A robot arm's turret turns ±170° about a vertical axis. Just past each end, a lug on the turret runs against a fixed steel upright. We need a piece on each flank to soften the blow.

- The upright is 6 mm thick and 23 mm high. It reaches from 121 to 139 mm from the axis. A 1 mm radius runs along the root of each flank.
- The lug's flat side faces it from 122 to 134 mm from the axis, from 3 mm above the root. It is 14 mm high, falling to 7 mm at the tip.
- At 170° the lug stands 10° askew and 11.4 mm off the flank, closest 122 mm from the axis. It should touch within the next 1°, not before.
- Blow: 0.4 J at teaching speed, arm stretched. The drive may then push with 2.4 kN.
- Oil mist, grinding dust and water.
- 1,000 a year.

The piece has to absorb 0.4 J in little travel and survive oil, so it is a solid block of nitrile rubber (NBR). 

Thickness comes from the 11.4 mm gap. At 10 mm the lug runs free by 1.4 mm at the end of its travel and touches 1.4 / 122 rad = 0.7° later. If the rubber gives 2 mm, the mean force is 0.4 J / 2 mm = 200 N. Over about 12 × 10 mm of contact, inner edge first, that is about 2 MPa. The drive's 2.4 kN gives 20 MPa, which is to be tested.

The face is 16 × 21 mm. Centred along the 18 mm flank it leaves 1 mm at each end, and it covers the whole height of the lug. It starts above the root radius, so it lies flat for gluing.

A plain block can be cut from 10 mm sheet on a steel-rule die, with no mould.

The model, in FreeCAD:

```python
"""Stop buffer, laid flat: the middle of its glued face is the origin, x runs along the upright's flank, y up it, and z out toward the lug."""

import FreeCAD as App
import Part
from FreeCAD import Vector

STOP_BUFFER = (16, 21, 10)


def rubber_pad(length, width, thickness):
    pad = Part.makeBox(length, width, thickness, Vector(-length / 2, -width / 2, 0))
    upright_edges = [e for e in pad.Edges if e.BoundBox.ZLength > thickness / 2]
    return pad.makeFillet(1.5, upright_edges)


result = rubber_pad(*STOP_BUFFER)
Part.show(result)
```
